Stand a slim column upright on a slotted deck. The column is a 20 x 20 mm profile with 2 mm corners and an M5 thread, 16 mm deep, in the middle of its lower end.

Datum: column axis at deck level; y to the rear. The only slot within reach runs left to right at y = -33 and takes M6 T-nuts. The deck is flat back to y = 52. A 25 mm pillar stands at x = 37, y = -33. A track is fitted afterwards over everything in front of y = -11, with its underside 48 mm up.

The column carries a small air cylinder that presses down at y = -50. When it meets a block, the column is pulled up there with 68 N. The column must not turn in its foot. 60 a year.

The slot lies 33 mm in front of the column, so the foot is a plate that reaches forward to it: 44 x 60 mm, 12 mm thick, milled from 6061 and anodised. Half its width is 22 mm, which clears the pillar by 2.5 mm.

One screw holds the column, and one screw alone would let it turn. So the column stands in a square seat, 2 mm deep and 0.1 mm over the measured profile: 20.1 mm wide for a true 20, with 1.5 mm corners that the column's own 2 mm corners clear. A seat of 20.7 mm is too loose: with 0.35 mm of play on each side the column can still turn 2.6° either way before its corners catch, which is 2.2 mm at the cylinder. The closer seat leaves 0.4°, or 0.3 mm at the cylinder, for the screw's grip to hold. The model takes the profile as a true 20: measure it before the foot is milled, and set PROBE_COLUMN to its real width. The M5 screw comes from below, its head sunk 5.5 mm, with 4.5 mm of plate left to clamp.

Two M6 holes, 24 mm apart, lie over the slot. The 68 N tries to tip the foot about its rear edge, 16 mm behind the column: 68 x 66 = 4.5 N m. The screws are 49 mm from that edge and take about 46 N each. Their heads end 18 mm above the deck, well under the track.

The model, in CadQuery:

```python
"""Probe foot."""

import cadquery as cq

SIDES = (-1, 1)
CLEARANCE = {3: 3.4, 4: 4.5, 5: 5.5, 6: 6.6, 8: 9, 10: 10.5}
COUNTERBORE = {4: 8, 5: 10, 6: 11, 8: 15}
CELL = 45
PLANK_FRONT = -60
SLOT_Y = [PLANK_FRONT + CELL * k for k in range(11)]
PROBE_COLUMN = 20
PROBE_COLUMN_Y = 423
COLUMN_FOOT_T, COLUMN_SEAT, SEAT_PLAY = 12, 2, 0.1  # play over the measured profile; more lets the column turn
PROBE_FOOT, PROBE_FOOT_SCREW_X = ((-22, 22), (-44, 16)), 12

SMALL_R = 2
FOOT_R, FOOT_SUNK = 4, 5.5
PROBE_SEAT = PROBE_COLUMN + SEAT_PLAY

(x0, x1), (y0, y1) = PROBE_FOOT

seat = (
    cq.Workplane("XY", origin=(0, 0, COLUMN_FOOT_T - COLUMN_SEAT))
    .rect(PROBE_SEAT, PROBE_SEAT)
    .extrude(COLUMN_SEAT)
    .edges("|Z")
    .fillet(SMALL_R - 0.5)  # clears the column's corners
)

result = (
    cq.Workplane("XY")
    .center((x0 + x1) / 2, (y0 + y1) / 2)
    .rect(x1 - x0, y1 - y0)
    .extrude(COLUMN_FOOT_T)
    .edges("|Z")
    .fillet(FOOT_R)
    .cut(seat)
    .faces("<Z")
    .workplane(origin=(0, 0, 0))
    .cboreHole(CLEARANCE[5], COUNTERBORE[5], FOOT_SUNK)
    .faces(">Z")
    .workplane(origin=(0, 0, 0))
    .pushPoints([(side * PROBE_FOOT_SCREW_X, SLOT_Y[10] - PROBE_COLUMN_Y) for side in SIDES])
    .hole(CLEARANCE[6])
)
```
